The cleaning head and both drive units of a wall-climbing robot hang on one shaft across it, in salt spray and grit; 50 are needed a year. Measured from its middle, the head rocks on it in three plain bushes of 40 mm bore, one 50 long at the centre and one from 112 to 140 on each side, and a 20 mm thick arm sits at ±150.2, each held by a 12 mm fitted bolt running fore and aft. At ±240 an 18 mm fore-and-aft pin joins it to a socket that is 27 wide between thrust faces, 38.5 high and 14.5 deep beyond the pin; the shaft must stop the socket's tilt at 12° up and 10° down against a flat face 15 mm inboard of the pin, and bear 810 N m across the pin when a hose snags.

Bushes want a hard, smooth surface and the pins want strength, so the shaft is turned from 17-4PH stainless, hardened, then ground to 40 mm. A short cone leads each 39 mm end into the bushes.

Each end is milled to a tongue 26.8 wide and 28 high, which leaves 0.2 mm of side play. Its end radius of 14 clears the socket's floor by 0.5. If the 10 mm of height left beside the pin hole carried the whole moment, the stress would be 810,000 / (10 x 26.8² / 6) = about 680 MPa. The hardened steel yields near 1,000.

The shaft's own shoulders are the stops. The lower one stands 221.3 from the middle and the upper one 220.5, so the socket's face lands at 10° and at 12°. No separate stop has to be fitted.

The part in OpenSCAD (millimetres):

```openscad
/* Cross shaft. Along z, with y up; the pivot pins lie along x. The shoulders above and below each tongue stop the socket's tilt. */

$fn = 96;
eps = 0.01;

PIVOT_X = 240;
TILT_UP = 12;
TILT_DOWN = 10;  // any further down, the drive unit's inner tyre would rub the cleaning head's rubber skirt
KNUCKLE_FACE = 15;
PIVOT_BUSH = [18, 20, 12, 26, 1];
PIVOT_HOLE = PIVOT_BUSH[0] + 0.03;
SHAFT_D = 40;
TONGUE_W = 26.8;
TONGUE_R = 14;
UPPER_STOP_H = 4.5;
SHAFT_END_D = 39;
SHAFT_LEAD = [217, 220];  // a cone leads each end into the bushes
UPPER_STOP = stop_z(TILT_UP);
SHAFT_SHOULDER = stop_z(TILT_DOWN);
ARM_X = 140.2;
ARM_T = 20;
ARM_MID = ARM_X + ARM_T / 2;
CROSS_BOLT = [12, 70, 10];

function stop_z(tilt) = PIVOT_X - (KNUCKLE_FACE + SHAFT_END_D / 2 * sin(tilt)) / cos(tilt);

module shaft(end) {
    rotate_extrude()
        polygon([
            [0, -end],
            [SHAFT_END_D / 2, -end],
            [SHAFT_END_D / 2, -SHAFT_LEAD[1]],
            [SHAFT_D / 2, -SHAFT_LEAD[0]],
            [SHAFT_D / 2, SHAFT_LEAD[0]],
            [SHAFT_END_D / 2, SHAFT_LEAD[1]],
            [SHAFT_END_D / 2, end],
            [0, end]
        ]);
}

module tongues() {
    hull()
        for (s = [-1, 1])
            translate([0, 0, s * PIVOT_X])
                rotate([0, 90, 0])
                    cylinder(r = TONGUE_R, h = TONGUE_W, center = true);
}

module upper_stop() {
    translate([-SHAFT_D / 2, SHAFT_END_D / 2 - UPPER_STOP_H, UPPER_STOP])
        cube([SHAFT_D, SHAFT_D, PIVOT_X - UPPER_STOP]);
}

module cross_hole(d, z) {
    translate([0, 0, z])
        rotate([0, 90, 0])
            cylinder(d = d, h = SHAFT_D + 2 * eps, center = true);
}

difference() {
    union() {
        shaft(SHAFT_SHOULDER);
        tongues();
    }
    for (side = [0, 1])
        mirror([0, 0, side]) {
            upper_stop();
            cross_hole(PIVOT_HOLE, PIVOT_X);
            cross_hole(CROSS_BOLT[0], ARM_MID);
        }
}
```
